A toy robot's arm is a hollow shell in two halves, and this is one of them. The arm turns by hand in the body and must stay on. Datum: shoulder axis along x, body's flat at x = 0, halves meeting in y = 0, mm.

- Body: bore 12.5; from x −5.6 to −3.8 a 14.7 groove with a 12 × 1.5 O-ring that rubs on the arm. The wall's inner face is at x −5.6, with open space behind. The body is in two halves, which close round the peg.
- Other half: 1.95 sockets at (x, z) 6.1, 1.7 and 11.0, −7.6; a groove 0.7 × 0.2 runs along its mating face. The joint is permanent.
- Hand: its tapered socket, 13.7 narrowing to 12.0 and 4.1 deep, starts 9.5 from (9, −7) along a line 62° below x.
- Load: 90 N across the hand's tip at (20, −28), shared by both halves.
- 100,000 a year; handled daily.

The peg decides the strength. With both halves joined it is 12.2 mm across with a 7.4 mm bore, a section modulus of 154 mm³. The pull acts 34 mm from its root, so 90 × 34 / 154 = 20 MPa, about half of what ABS bears. The corners at its flange and at its root have a 0.5 mm radius. The step that carries the root's radius stands 0.02 mm proud of the arm's face, so the whole radius shows. From a step 0.2 mm behind that face it would rise only 0.1 mm and end in a sharp corner where the stress is highest. The other half needs the same step. At the body's flat the radius is only 0.03 mm high, within the bore's 0.15 mm of play a side. That holds until the arm is pushed in: the radius would then strike the bore's edge before the arm's face lands on the body, so the body's designer is asked for a 0.5 mm chamfer at the bore's mouth, which clears it. An 18 mm flange lies 0.15 mm behind the body's wall and keeps the arm in.

A screw would need a boss in a slim arm and would show, so the halves are welded by ultrasound. The half is injection moulded with a ridge 0.55 mm wide and 0.5 mm high, which melts into the other half's groove. The program draws the ridge as it is after welding, 0.7 mm wide and 0.2 mm high; for the mould, `welded` must be set to False. The two sections are both about 0.14 mm², so the faces close fully and the peg stays round under the O-ring. Two 1.8 mm pins align the halves.

The wall is 1.8 mm. The root stands 0.35 mm off the body, which leaves a running gap.

CAD program (FreeCAD, mm):

```python
"""Arm pin half, drawn as welded: its ridge has melted into the other half's trap and the lands meet.

For the mould set welded = False, which draws the energy director instead.
"""

import math
import FreeCAD as App
import Part
from FreeCAD import Vector

DRAFT = 0.6
SLOPE = math.tan(math.radians(DRAFT))
SHOULDER_IN = -5.6
ARM_ROOT, ARM_CENTRE, ARM_SLANT, ARM_HALF, ARM_R, ARM_WALL = 0.35, (9, -7), 62, 23.5, 9.5, 1.8
CUFF, SPIGOT_L, SPIGOT_R, SPIGOT_TIP_R, SPIGOT_BORE = 9.5, 3.8, 6.8, 6.0, 9  # the hand's spigot
ARM_SEAM = 0.12  # half the groove along the arm
ARM_PINS, ARM_PIN_D = (-9, 1.5), 1.8  # along the arm
DIRECTOR, TRAP = (0.55, 0.5), (0.7, 0.2)  # wide, high: the ridge that ultrasound melts, and the groove that takes its melt
PEG_D, PEG_BORE, PEG_FLANGE_D, PEG_FLANGE_T, PEG_PLAY, PEG_FILLET = 12.2, 7.4, 18, 2.8, 0.15, 0.5
ARM_AXIS = App.Placement(Vector(ARM_CENTRE[0], 0, ARM_CENTRE[1]), App.Rotation(Vector(0, 1, 0), 90 + ARM_SLANT))  # z runs down the arm from its widest place


def pin(x, z, d, y0, y1):
    return Part.makeCylinder(d / 2, y1 - y0, Vector(x, y0, z), Vector(0, 1, 0))


def cone(x, z, d0, y0, d1, y1):
    return Part.makeCone(d0 / 2, d1 / 2, abs(y1 - y0), Vector(x, y0, z), Vector(0, y1 - y0, 0))


def post(x, z, d, tip, root):
    """A round boss or core along y, d across at its tip, with draft toward its root."""
    return cone(x, z, d, tip, d + 2 * SLOPE * abs(root - tip), root)


def polygon(points):
    return Part.Face(Part.makePolygon(points + points[:1]))


def turn(face):
    return face.revolve(Vector(0, 0, 0), Vector(0, 0, 1), 360)


def arm_form(depth):
    """Half an arm from its flat root to the hand's spigot, without its peg."""
    top = -ARM_HALF + depth + 0.5
    end = CUFF if depth < ARM_WALL else CUFF - ARM_WALL
    ellipse = Part.Ellipse(Vector(0, 0, ARM_HALF - depth), Vector(0, ARM_R - depth, 0), Vector(0, 0, 0))
    limits = polygon([Vector(0, 0, top), Vector(0, ARM_R + 1, top), Vector(0, ARM_R + 1, end - 0.2), Vector(0, 0, end + 1)])
    form = turn(Part.Face(Part.Wire(ellipse.toShape())).common(limits).Faces[0])
    if depth == 0:
        spigot = polygon([Vector(0, 0, CUFF), Vector(0, SPIGOT_R, CUFF), Vector(0, SPIGOT_TIP_R, CUFF + SPIGOT_L),
                          Vector(0, 0, CUFF + SPIGOT_L + 0.7)])
        form = form.fuse(turn(spigot)).removeSplitter()
    if depth == ARM_WALL:
        length = CUFF + SPIGOT_L + 1
        bore = polygon([Vector(0, 0, 0), Vector(0, SPIGOT_BORE / 2, 0), Vector(0, SPIGOT_BORE / 2, length), Vector(0, 0, length)])
        form = form.fuse(turn(bore)).removeSplitter()
    root = ARM_ROOT + depth
    side = polygon([Vector(root, 0, -50), Vector(root + 30 * SLOPE, -30, -50), Vector(50, -30, -50), Vector(50, 0, -50)])
    return form.transformed(ARM_AXIS.toMatrix()).common(side.extrude(Vector(0, 0, 100)))


def rounded(before, corner, after, radius):
    """The arc that rounds a profile's corner."""
    u, v = (before - corner).normalize(), (after - corner).normalize()
    half_angle = u.getAngle(v) / 2
    inward = (u + v).normalize()
    reach = radius / math.tan(half_angle)
    middle = corner + inward * (radius / math.sin(half_angle) - radius)
    return Part.Arc(corner + u * reach, middle, corner + v * reach)


def peg():
    """Half an arm's plain peg, with the flange that keeps the arm in and closes the O-ring's gland."""
    r, inner, end = PEG_D / 2, SHOULDER_IN - PEG_PLAY, SHOULDER_IN - PEG_PLAY - PEG_FLANGE_T
    # the step at the root stands just proud of the arm's face, so that its whole radius shows
    points = [Vector(x, 0, z) for x, z in (
        (ARM_ROOT + 1, 0), (ARM_ROOT + 1, r + 0.6), (ARM_ROOT - 0.02, r + 0.6), (ARM_ROOT - 0.02, r), (inner, r),
        (inner - 0.06, PEG_FLANGE_D / 2 - 0.4), (inner - 0.46, PEG_FLANGE_D / 2), (end + 0.3, PEG_FLANGE_D / 2), (end, PEG_BORE / 2), (end, 0))]
    step = rounded(points[2], points[3], points[4], PEG_FILLET)
    shoulder = rounded(points[3], points[4], points[5], PEG_FILLET)
    profile = Part.Wire([
        Part.makePolygon(points[:3] + [step.StartPoint]),
        step.toShape(),
        Part.LineSegment(step.EndPoint, shoulder.StartPoint).toShape(),
        shoulder.toShape(),
        Part.makePolygon([shoulder.EndPoint] + points[5:] + points[:1]),
    ])
    return Part.Face(profile).revolve(Vector(0, 0, 0), Vector(1, 0, 0), 180)


def on_arm(u, along):
    return ARM_AXIS.multVec(Vector(u, 0, along))


def weld_lines():
    """The middle of the land on which an arm's halves meet: along the arm, its spigot, its root and its peg."""
    depth = (ARM_WALL + 0.4) / 2
    spigot, root, shank = (SPIGOT_TIP_R + SPIGOT_BORE / 2) / 2, ARM_ROOT + ARM_WALL / 2, (PEG_D + PEG_BORE) / 4
    curves = []
    for side, stations in ((-1, (-19, -15, -10, -4, 2, 7)), (1, (1.5, 4, 7))):
        curve = Part.BSplineCurve()
        curve.interpolate([on_arm(side * (ARM_R - depth) * math.sqrt(1 - (along / (ARM_HALF - depth)) ** 2), along) for along in stations])
        curves.append(curve.toShape())
    lines = [(on_arm(side * (spigot + 0.3), CUFF - 1), on_arm(side * spigot, CUFF + SPIGOT_L - 0.4)) for side in (-1, 1)]
    lines += [(Vector(root, 0, side * (shank + 1)), Vector(root, 0, side * reach)) for side, reach in ((1, 12), (-1, 8))]
    lines += [(Vector(SHOULDER_IN - PEG_FLANGE_T + 0.6, 0, side * shank), Vector(root, 0, side * shank)) for side in (-1, 1)]
    return curves + [Part.LineSegment(*ends).toShape() for ends in lines]


def weld_beads(wide, high, crest):
    """Beads along the weld's lines, standing toward +y; crest is their width on top."""
    beads = []
    for line in weld_lines():
        start = line.valueAt(line.FirstParameter)
        across = line.tangentAt(line.FirstParameter).cross(Vector(0, 1, 0))
        points = [start + Vector(0, y, 0) + across * w
                  for y, w in ((0, -wide / 2), (high, -crest / 2), (high, crest / 2), (0, wide / 2))]
        section = Part.makePolygon(points + points[:1])
        beads.append(Part.Wire([line]).makePipeShell([section], True, False))
    return beads


def arm_half():
    """What both halves of an arm share; they meet in y = 0, under a fine groove."""
    groove = Part.makeBox(60, ARM_SEAM, 80, Vector(ARM_ROOT + 0.5, -ARM_SEAM, -50))
    wrist = Part.makeCylinder(20, 20, Vector(0, 0, CUFF - 0.3)).transformed(ARM_AXIS.toMatrix())
    half = arm_form(0).cut(groove.cut(arm_form(0.4)).cut(wrist))
    half = half.fuse(peg()).removeSplitter()
    half = half.cut(arm_form(ARM_WALL))
    bore = Part.makeCylinder(PEG_BORE / 2, 12, Vector(ARM_ROOT + ARM_WALL + 0.5, 0, 0), Vector(-1, 0, 0))
    return half.cut(bore).removeSplitter()


def arm_pin_spots():
    return [(on_arm(-1.5, along).x, on_arm(-1.5, along).z) for along in ARM_PINS]


welded = True

half = arm_half()
beads = weld_beads(*TRAP, TRAP[0] - 0.04) if welded else weld_beads(*DIRECTOR, 0.02)
half = half.fuse(beads).removeSplitter()
half = half.fuse([post(x, z, ARM_PIN_D + 2, 0, -20).common(arm_form(0.4)) for x, z in arm_pin_spots()]).removeSplitter()
half = half.fuse([pin(x, z, ARM_PIN_D, 0, 2.4).fuse(cone(x, z, ARM_PIN_D, 2.4, ARM_PIN_D - 0.6, 2.7)) for x, z in arm_pin_spots()])

result = half.removeSplitter()
Part.show(result)
```
